Month and year on a stamp are each set by turning a wheel that drives a rubber band. This is that wheel.

Distances along the shaft are from the wheel's outer face.

- Shaft: 3 mm steel pin, on which it turns freely.
- Band: 6.4 mm wide, web 0.8 thick, 12 characters. Stretched in place, its pitch is 5.75 mm at the middle of the web. Behind each character it has a rounded bump, radius 2.2, 0.6 high.
- Characters stand 0.8 proud of the web.
- A frame wall stands 0.2 outside the outer face; the next wheel begins at 8.2.
- The housing's sides are 9.5 from the shaft's centre, its back 12. A finger turns the wheel at the sides, against about 1 N at the rim.
- The band must not slip.
- 200,000 a year, two in each stamp.

The band's pitch settles the drum. Seven flutes on a 6 mm radius give 2π x 6.4 / 7 = 5.74 mm at the middle of the web, against the band's 5.75. The flutes match the bumps, 0.6 mm deep, so the wheel drives the band by shape and not by friction.

The drum is 6.6 mm long, which leaves the band 0.2 mm of side play and the next wheel 0.2 mm of air. A flange of 10.8 mm radius and 1.4 mm thickness stands 1.3 mm out of the housing. Its 30 small notches give the fingertip a hold.

I mould the wheel in acetal, which turns on a steel pin without oil. The bore is 3.2 mm. Between hub and drum it is cored from the end, so the walls stay between 1.1 and about 1.8 mm and shrink evenly. A plain two-plate mould, parted in the flange, is enough.

CAD program (CadQuery, mm):

```python
"""Wide wheel."""

from math import radians, tan
import cadquery as cq

DRAFT, PLAY, SNUG = 0.6, 0.2, 0.1  # draft in degrees; play beside the next wheel, and all round the shaft
WHEEL_R = 10.8
WHEEL_T = 1.4
WHEEL_PITCH = 8.2
WHEEL_TEETH = 30
DRUM_R = 6
DRUM_FLUTES = 7
SHAFT_D = 3
BUMP_R, BUMP_H = 2.2, 0.6  # the band's bump behind each character, which the drum's flutes drive
WIDE_DRUM = WHEEL_PITCH - WHEEL_T - PLAY


def lean(depth):
    return depth * tan(radians(DRAFT))


drum = WIDE_DRUM

bore, end, slope = SHAFT_D / 2 + SNUG, WHEEL_T + drum, lean(drum)
piece = (
    cq.Workplane("XZ")
    .polyline([
        (bore, 0), (WHEEL_R, 0), (WHEEL_R, WHEEL_T), (DRUM_R + slope, WHEEL_T), (DRUM_R, end), (DRUM_R - 1.7, end),
        (DRUM_R - 1.7 - slope, WHEEL_T), (bore + 1.3 + slope, WHEEL_T), (bore + 1.3, end), (bore, end),
    ])
    .close()
    .revolve(360, (0, 0, 0), (0, 1, 0))
)
notches = (
    cq.Workplane("XY")
    .polarArray(WHEEL_R + PLAY, 0, 360, WHEEL_TEETH)
    .circle(0.6)
    .extrude(WHEEL_T)
)
flutes = (  # a flute for each bump of the band
    cq.Workplane("XY")
    .workplane(offset=WHEEL_T)
    .polarArray(DRUM_R - BUMP_H + BUMP_R, 180, 360, DRUM_FLUTES)
    .circle(BUMP_R)
    .extrude(drum)
)

result = piece.cut(notches).cut(flutes)
```
